We need a small insulating support for a live RF rail inside a vacuum chamber. Four go into each machine, 48 a year.

The rail is a water-cooled tube of 8 mm diameter. It lies in an earthed aluminium trough, in a groove 12 mm wide, and must stay 2 mm clear of the groove's floor and sides. Taking the groove's floor as z = 0, the tube's axis is at z = 6. At each support the trough has a blind hole of 11.0 mm diameter, centred under the tube, from z = 0 down to z = -4.

The supports go in first and must stay put while the rail, already bent to shape, is lowered onto them from above. The rail must be free to grow along its length. A sliding brush and the rail's weight load one support with about 8 N, downward. No air may stay trapped: the chamber pumps down to 1e-7 mbar.

The support has to hold the tube sideways and from below, yet let it drop in from above. It is a plug 10 mm high with an open slot across its top, 8.2 mm wide and 4 mm deep. The slot's floor carries the tube 2 mm above the groove, and its cheeks end at the tube's axis, so nothing has to snap. Along the slot the tube can slide as it warms.

PEEK insulates, gives off little gas and is tough enough for a press fit. The plug is turned to 11.08 mm for the 11.0 mm hole. A 1 mm lead-in starts it, and the remaining 3 mm of depth grips. Above the hole it stands 0.46 mm clear of the groove's sides.

A 3 mm bore runs right through. Without it the plug would seal air into the blind hole; the round tube touches the slot's floor only along a line, so the air gets out past it. But the bore alone doesn't reach the ring of air round the lead-in, about 7 mm³, which the press fit would shut in above and the plug's lower face below. So a vent groove 1 mm wide and 0.5 mm deep runs right across the lower face and through the bore, and lets that air out too. It ends below the 3 mm that grip.

The plug is turned from rod, and then the slot and the vent groove are milled.

The model, in CadQuery:

```python
"""Rail saddle. z = 0 is the plug's lower face, 4 mm below the groove's floor."""

import cadquery as cq

SADDLE = (11, 10)
COIL_D = 8
VENT = (1, 0.5)  # the vent groove's width and depth

radius, high = SADDLE[0] / 2 + 0.04, SADDLE[1]

body = (
    cq.Workplane("XZ")
    .polyline([(1.5, 0), (radius - 0.5, 0), (radius, 1), (radius, high), (1.5, high)])
    .close()
    .revolve(360, (0, 0, 0), (0, 1, 0))
)

pocket = (
    cq.Workplane("XY", origin=(0, 0, high - COIL_D / 2))
    .rect(COIL_D + 0.2, 2 * SADDLE[0])
    .extrude(COIL_D / 2)
)

# Joins the ring of air round the lead-in to the bore
vent = cq.Workplane("XY").rect(VENT[0], 2 * SADDLE[0]).extrude(VENT[1])

result = body.cut(pocket).cut(vent)
```
